- The core carries the field of a two-pole, 60 Hz induction motor in a circulator pump, and holds its two windings.
- Each winding takes half the slots: 1,376 conductors of 0.5 mm wire in one, 896 of 0.56 mm in the other. The coils are drawn in from the bore.
- Inside it lies a thin steel can, 46 mm outside diameter. The rotor's core within the can is 43.5 mm across and 40 mm long, and the two cores face each other over their full length.
- Outside, an aluminium housing has a 90 mm bore with a step behind the core. An M4 set screw presses on the core's outside, 31 mm from its front.
- Torque to design for: 0.35 N m.
- A thermal switch cuts the supply when the windings reach 150 °C.
- Quantity: 100,000 a year.

An alternating field would heat solid steel, so the core is a stack of 80 stamped sheets, 0.5 mm thick, of electrical steel M400-50A. They interlock in the die. The stack is 40 mm long, to match the rotor.

- **Bore:** 46.2 mm, only 0.1 mm a side over the can, since every tenth widens the magnetic gap.
- **Slots:** sixteen, so that each winding gets two belts of four. A slot is 10.5 mm deep and widens from 5.6 to 9.8 mm, which keeps the teeth even at about 4.2 mm. The fuller slots hold 172 × 0.196 = 34 mm² of copper in about 78 mm², which leaves room for insulation.
- **Mouths:** 2 mm wide, enough to draw the wires through.
- **Yoke:** about 9.4 mm. With two poles it carries the flux of 4.2 × 8 / π = 10.7 mm of full tooth, so it works slightly harder than the teeth.
- **Outside:** 90.08 mm, shrunk into the housing. Aluminium outgrows that 0.08 mm about 80 °C above room temperature; then the set screw holds the core.

The model, in FreeCAD:

```python
"""Stator core."""

import FreeCAD as App
import Part
from FreeCAD import Vector

PRESS = 0.04  # interference a side with the housing's bore
CORE_L = 40
STATOR_D, STATOR_BORE, SLOTS, SLOT_MOUTH = 90, 46.2, 16, 2
SLOT_SIDE = [(25, 2.8, 0.6), (35.5, 4.9, 2)]  # corners: from the axis, from the slot's middle, radius
Z = Vector(0, 0, 1)


def ring(outer, inner, length):
    return Part.makeCylinder(outer / 2, length).cut(Part.makeCylinder(inner / 2, length))


def slot_prism(length):
    """A slot along +x, with its corners rounded and its mouth open to the bore."""
    corners = [Vector(x, -y, 0) for x, y, r in SLOT_SIDE]
    corners += [Vector(x, y, 0) for x, y, r in SLOT_SIDE[::-1]]
    slot = Part.Face(Part.makePolygon(corners + corners[:1])).extrude(Z * length)
    for x, y, r in SLOT_SIDE:
        edges = [
            e for e in slot.Edges
            if abs(e.Length - length) < 1e-4
            and abs(e.CenterOfMass.x - x) < 1e-4
            and abs(abs(e.CenterOfMass.y) - y) < 1e-4
        ]
        slot = slot.makeFillet(r, edges)
    mouth = Part.makeBox(4, SLOT_MOUTH, length, Vector(STATOR_BORE / 2 - 1, -SLOT_MOUTH / 2, 0))
    return slot.fuse(mouth).removeSplitter()


core = ring(STATOR_D + 2 * PRESS, STATOR_BORE, CORE_L)
slot = slot_prism(CORE_L)
core = core.cut([slot.rotated(Vector(0, 0, 0), Z, i * 360 / SLOTS) for i in range(SLOTS)])

# a tooth, not a slot, lies on +x
result = core.rotated(Vector(0, 0, 0), Z, 180 / SLOTS)
Part.show(result)
```
